This door closes a pneumatic control box under a manipulator's arm and carries the instruments that the operator reads from below. For service it comes off and hangs under the box on two wire lanyards, with its air tubes still connected. 60 a year, in a dusty workshop.

Positions are from the middle of the door's front, x right and y up, seen from outside. The box's mouth measures 447 × 257 mm outside. Its nut for an M6 screw lock is at x 0, y 96. Two M4 nuts sit in its lower wall at x ±150, 14 mm behind the door's front face.

Three gauges go at x −112, 0 and 112 on y 0; each has an M40 × 1.5 neck and a 54 mm bezel, and is held by a ring nut from behind. A regulator with an M24 × 1.5 neck goes at x 112, y −65. Together they weigh about half a kilogram. The lanyards' eyes go on two M5 × 10 weld studs inside the door, at x ±188, y −112.

The instruments are light, and dust is the main enemy, so the door is a shallow folded lid that overlaps the box. It is laser-cut from 1.2 mm DC01, folded, welded shut at its four corners, given its two weld studs, and powder coated with their threads masked. The studs are bought and aren't in the model.

Outside it is 450 × 260 mm, which leaves 0.3 mm a side over the box for bending tolerance and paint. The rim is 22 mm deep. That puts the M4 screws, 14 mm behind the face, well clear of both the bend and the rim's edge. It also stiffens the flat front round its large holes.

The lower screws and the lock near the upper edge hold it at three points, with plain holes of 4.5 and 6.6 mm. The gauge holes are 41 mm, an easy fit for the M40 necks and well covered by the bezels. The regulator's hole is 24.5 mm. All are cut in the flat blank.

Left open, the corners would let dust in past the overlap: the bend reliefs leave an opening 3.9 mm square at each corner of the front, and it reaches 2.4 mm inside the box's outline. So all four are welded shut, with the seams up the rim above them, and ground flush before coating. A copper bar held inside each corner keeps the weld level with the sheet there, as the box leaves it only 0.3 mm.

The model, in build123d:

```python
"""Control door. Its front lies face down at z = 0 and its rim points up, so x runs to the left as seen from outside."""

from typing import NamedTuple
from build123d import *

UP = (0, 0, 1)
SOUTH = (0, -1, 0)
BASED = (Align.CENTER, Align.CENTER, Align.MIN)
SIDES = (-1, 1)


class Thread(NamedTuple):
    d: float
    pitch: float
    core: float


M4 = Thread(4, 0.7, 3.3)
M5 = Thread(5, 0.8, 4.2)
M6 = Thread(6, 1, 5)
M8 = Thread(8, 1.25, 6.8)
M10 = Thread(10, 1.5, 8.5)
M16 = Thread(16, 2, 14)
M24F = Thread(24, 1.5, 22.5)
CLEAR = {M4: 4.5, M5: 5.5, M6: 6.6, M8: 9, M10: 11, M16: 17.5}
SHEET_T = 1.2
SHEET_R = 1.2
RELIEF = 1.5


class Tray(NamedTuple):
    """A folded box. tabs: (side, place along it, width, reach inward), folded in at the top of the walls."""
    length: float
    width: float
    height: float
    tabs: tuple = ()


CONTROL_DOOR = Tray(450, 260, 22)
LOCK_IN = 34
DOOR_SCREW_IN = 14
GAUGES = (-112, 0, 112)
GAUGE_HOLE = 41
KNOB_AT = (112, -65)
DOOR_SCREWS = (-150, 150)


def rod(d, at, along, length, mode=Mode.ADD):
    with Locations(Plane(at, z_dir=along)):
        Cylinder(d / 2, length, align=BASED, mode=mode)


def block(x, y, z, mode=Mode.ADD):
    """A box between the pairs of limits x, y and z."""
    with Locations(tuple(sum(pair) / 2 for pair in (x, y, z))):
        Box(*(abs(b - a) for a, b in (x, y, z)), mode=mode)


def pierce(d, places, low, high):
    for x, y in places:
        rod(d, (x, y, low), UP, high - low, Mode.SUBTRACT)


def folded(path, thickness, radius, plane, width):
    """A strip along the corners of its middle line, bent with that inside radius."""
    with BuildSketch(plane) as section:
        with BuildLine():
            FilletPolyline(*path, radius=radius + thickness / 2)
        trace(line_width=thickness)
    extrude(section.sketch, width / 2, both=True)


def fold_tray(tray):
    """Back, four walls with relieved corners, and the tabs."""
    t, bend = SHEET_T, SHEET_T + SHEET_R
    rim = tray.height - (bend + RELIEF if tray.tabs else 0)
    for plane, across, along in ((Plane.XZ, tray.length, tray.width), (Plane.YZ, tray.width, tray.length)):
        half = (across - t) / 2
        folded([(-half, rim), (-half, t / 2), (half, t / 2), (half, rim)], t, SHEET_R, plane, along - 2 * (bend + RELIEF))
    for s in SIDES:
        x, y, wing = tray.length / 2, tray.width / 2, t + 0.2
        block((s * x, s * (x - t)), (wing - y, y - wing), (bend + RELIEF, rim))
        block((wing - x, x - wing), (s * y, s * (y - t)), (bend + RELIEF, rim))
    for side, place, width, reach in tray.tabs:
        out = (tray.length if side[0] else tray.width) / 2
        plane = Plane((0, place, 0) if side[0] else (place, 0, 0), x_dir=side, z_dir=Vector(side).cross(Vector(UP)))
        folded([(out - t / 2, rim), (out - t / 2, tray.height - t / 2), (out - reach, tray.height - t / 2)], t, SHEET_R, plane, width)


def wall_point(tray, side, place, z, inward=0):
    out = (tray.length if side[0] else tray.width) / 2 - inward
    return (side[0] * out, place, z) if side[0] else (place, side[1] * out, z)


def wall_hole(tray, side, place, z, d):
    rod(d, wall_point(tray, side, place, z, SHEET_T), side, SHEET_T, Mode.SUBTRACT)


def lock_point(door):
    return 0, door.width / 2 - LOCK_IN


def filled_tray(tray, inset):
    """A solid as large as the tray, or as its hollow if the inset is the sheet's thickness."""
    x, y = tray.length / 2 - inset, tray.width / 2 - inset
    with BuildPart() as body:
        block((-x, x), (-y, y), (inset, tray.height))
        fillet(body.edges().group_by(Axis.Z)[0], SHEET_T + SHEET_R - inset)
    return body.part


def close_corners(tray):
    """Weld metal in the four bend reliefs and the seams above them, as thick as the sheet and ground flush."""
    x, y = (side / 2 - SHEET_T - SHEET_R - RELIEF for side in (tray.length, tray.width))
    with BuildPart() as weld:
        add(filled_tray(tray, 0))
        add(filled_tray(tray, SHEET_T), mode=Mode.SUBTRACT)
        block((-x, x), (-tray.width, tray.width), (0, tray.height), Mode.SUBTRACT)
        block((-tray.length, tray.length), (-y, y), (0, tray.height), Mode.SUBTRACT)
    add(weld.solids())


def fold_door(door, screws):
    fold_tray(door)
    close_corners(door)
    pierce(CLEAR[M6], [lock_point(door)], 0, SHEET_T)
    for x in screws:
        wall_hole(door, SOUTH, x, DOOR_SCREW_IN, CLEAR[M4])


with BuildPart() as door:
    fold_door(CONTROL_DOOR, DOOR_SCREWS)
    pierce(GAUGE_HOLE, [(x, 0) for x in GAUGES], 0, SHEET_T)
    pierce(M24F.d + 0.5, [(-KNOB_AT[0], KNOB_AT[1])], 0, SHEET_T)

result = door.part
```
